The head of a guide robot is turned by a servo beside its neck. This gear sits on the servo's horn and drives the neck's gear.

- Neck gear: 66 teeth, module 1, 20°, 8 mm wide, on a centre distance of 55 mm.
- Horn: 22 mm across, with a central recess 8 mm wide and 2 deep, and four M3 threads on a 7.5 mm radius at 45°, about 5.8 deep.
- The servo can stall at 10 N m. In use the head turns 60° each way, often reversing.
- Play should be small, but the teeth must never bind.
- Dry, indoors; 150 a year.

The centre distance settles the teeth: 2 × 55 / 1 − 66 = 44, a reduction of 1.5.

The stall torque is the worst load. At a 22 mm pitch radius it gives 10 / 0.022 = 455 N on the tooth. With 8 mm of width and a form factor of about 0.4, that is 455 / (8 × 0.4) = 142 MPa, which C45 takes without hardening. The blank is turned and hobbed, then drilled and blackened.

Screws alone would leave the gear off-centre by their clearance, and the mesh would tighten once a turn. So a spigot of 7.95 mm, 1.5 long, centres it in the horn's recess without reaching the bottom. Four 3.4 mm holes take the screws. The teeth are thinned by 0.15 mm for running play.

The part in build123d (millimetres):

```python
"""Pan pinion."""

import math
from build123d import *

def sin(degrees):
    return math.sin(math.radians(degrees))


def cos(degrees):
    return math.cos(math.radians(degrees))


def ring(radius, count, start=45):
    return [(radius * cos(start + 360 * k / count), radius * sin(start + 360 * k / count)) for k in range(count)]


CLEAR = {3: 3.4, 4: 4.5, 5: 5.5, 6: 6.6, 8: 9}  # ISO 273 clearance holes
LEAD_IN = 0.5
MODULE = 1
PINION_TEETH = 44
GEAR_T = 8
BACKLASH = 0.15
HORN_HOLES = ring(7.5, 4)
HORN_PILOT = 8
HIGH = (Align.CENTER, Align.CENTER, Align.MAX)


def drill(points, d, depth, at=Location()):
    """Holes from the plane of at, down against its z."""
    with Locations(*[at * (p if isinstance(p, Location) else Pos(*p)) for p in points]):
        Cylinder(d / 2, depth, align=HIGH, mode=Mode.SUBTRACT)


def through(points, d, at=Location(), reach=10):
    drill(points, d, 2 * reach, at * Pos(0, 0, reach))


def gear_outline(teeth):
    """Involute teeth of 20 degrees, one of them on +x."""
    pitch = MODULE * teeth / 2
    base, root, tip = pitch * cos(20), pitch - 1.25 * MODULE, pitch + MODULE
    involute = lambda r: math.degrees(math.tan(a := math.acos(base / r)) - a)
    half = lambda r: math.degrees((math.pi * MODULE / 2 - BACKLASH) / 2 / pitch) + involute(pitch) - involute(r)
    polar = lambda r, angle: Vector(r * cos(angle), r * sin(angle))
    edges = []
    for middle in (360 * k / teeth for k in range(teeth)):
        rising, falling = ([polar(r, middle + way * half(r)) for r in (root, pitch, tip)] for way in (-1, 1))
        edges += [Edge.make_three_point_arc(*rising), Edge.make_line(rising[-1], falling[-1]), Edge.make_three_point_arc(*falling[::-1]),
                  Edge.make_line(falling[0], polar(root, middle + 360 / teeth - half(root)))]
    return Face(Wire(edges))


PINION_SPIGOT = (HORN_PILOT - 0.05, 1.5)

with BuildPart() as pinion:
    extrude(gear_outline(PINION_TEETH), GEAR_T)
    Cylinder(PINION_SPIGOT[0] / 2, PINION_SPIGOT[1], align=HIGH)
    chamfer(pinion.edges().group_by(Axis.Z)[0], LEAD_IN)
    through(HORN_HOLES, CLEAR[3])

result = pinion.part
```
